A robot's lower shell is a nylon moulding with a 3 mm wall, too thin to hold a screw. At four places, two along each upright side of its service hatch, we need something that does.

The shell has a plain 10 mm hole at each place. From outside comes a 4.2 mm tapping screw, which ends 9 mm past the wall's inner face. It is tightened to 0.8 N·m, so it pulls outward with roughly 600 N. Nothing may stand proud of the shell's outer face, because the hatch lies on it. The inside is reachable while the shell is off the robot, and later only through the hatch's opening, whose edge is about 10 mm from the holes' centres. The shell takes up damp and swells a little. The hatch is opened for every battery or fuse job. 600 pieces a year.

The screw pulls outward, so the part goes in from inside and bears on the wall with a shoulder. The glue then only has to keep it from turning or dropping back.

I turn it from PA6 rod, the same family as the shell, so both swell alike. The body is 16 mm in diameter and 12 mm long. A spigot of 9.8 mm enters the 10 mm hole with 0.1 mm all round for glue. It is 2.5 mm long, so it ends below the shell's outer face. The shoulder's ring is 122 mm², and 600 N on it makes 5 MPa.

A 3.3 mm hole runs right through, for the screw to cut its thread in. The screw reaches through the spigot and 9 mm into the body, more than 11 mm in all, which suits a thread that is used again and again.

The part in build123d (millimetres):

```python
"""Hatch boss. For a screw of the hatch. Its spigot is bonded in the shell's wall from inside, and its shoulder takes the pull"""

from build123d import *

GLUE_GAP = 0.1
HATCH_BOSS, BOSS_SPIGOT = (16, 12), (10, 2.5)
BOSS_PILOT = 3.3
ON_FLOOR = (Align.CENTER, Align.CENTER, Align.MIN)
HANGING = (Align.CENTER, Align.CENTER, Align.MAX)

with BuildPart() as piece:
    Cylinder(HATCH_BOSS[0] / 2, HATCH_BOSS[1], align=ON_FLOOR)
    Cylinder(BOSS_SPIGOT[0] / 2 - GLUE_GAP, BOSS_SPIGOT[1], align=HANGING)
    Hole(BOSS_PILOT / 2)

result = piece.part
```
